Six packs of 55 of these sheets, 165 mm long in all, make the core of an eight-pole servo motor's rotor, which has to start and stop quickly and carries 68 Nm at peak; 990,000 are needed a year. The shaft's seat is 36.06 mm across, with one groove 6.1 mm wide whose floor lies 16.2 mm from the axis, and each pack carries a row of eight flat-backed magnets, 21 mm wide and 4.5 mm thick in the middle, that must reach 66 mm over all. The stator's twelve teeth would make the rotor cog 24 times a turn, so the front and rear halves of the core must stand 7.5 degrees apart, with a single kind of sheet.

The sheet is stamped from M400-50A strip with an insulating film. Eight flats, 28.5 mm from the axis and 21.2 mm wide, bed the magnets, and small ribs between them, out to 62.6 mm diameter, keep the magnets from sliding round.

A 6 mm tab in the 36 mm bore runs in the shaft's groove. It stands 3.75 degrees off a pole, so a pack that is turned over moves its poles by 7.5 degrees, and one die serves both halves. The bore is pressed on the shaft. Even alone, the tabs would carry 68 Nm at 68,000 / (1.1 × 165 × 17.2) = 22 MPa.

Eight 6 mm holes on a 46.5 mm circle take about 1.6 kg cm² out of the rotor's inertia. They lie under the middle of the magnets, where the flux parts to either side and needs the least iron.

The part in OpenSCAD (millimetres):

```openscad
// Rotor lamination.

$fn = 192;

SHEET = 0.5;
PUNCH_CORNER = 0.25;
POLES = 8;
SKEW = 7.5;
TAB_W = 6;
TAB_TIP = 16.4;
CORE_BORE = 36;
CORE_FLAT = 28.5;
CORE_D = 62.6;
CORE_HOLE = 6;
CORE_HOLE_CIRCLE = 46.5;
MAGNET_W = 21;
MAGNET_T = 4.5;
MAGNET_GAP = 0.1;

module at_poles(r) {
    for (i = [0 : POLES - 1])
        rotate(SKEW / 2 + i * 360 / POLES)
            translate([r, 0])
                children();
}

module tab() {
    translate([TAB_TIP, -TAB_W / 2])
        offset(r = PUNCH_CORNER)
            offset(delta = -PUNCH_CORNER)
                square([CORE_BORE / 2 + 1 - TAB_TIP, TAB_W]);
}

module sheet() {
    difference() {
        union() {
            difference() {
                circle(d = CORE_D);
                circle(d = CORE_BORE);
            }
            tab();  // the tab stands half the skew off a pole, so that a pack turned over has the whole skew
        }
        at_poles(CORE_FLAT + MAGNET_T / 2)  // a bed for each magnet, with ribs between them
            square([MAGNET_T, MAGNET_W + 2 * MAGNET_GAP], center = true);
        at_poles(CORE_HOLE_CIRCLE / 2)
            circle(d = CORE_HOLE);
    }
}

linear_extrude(height = SHEET)
    sheet();
```
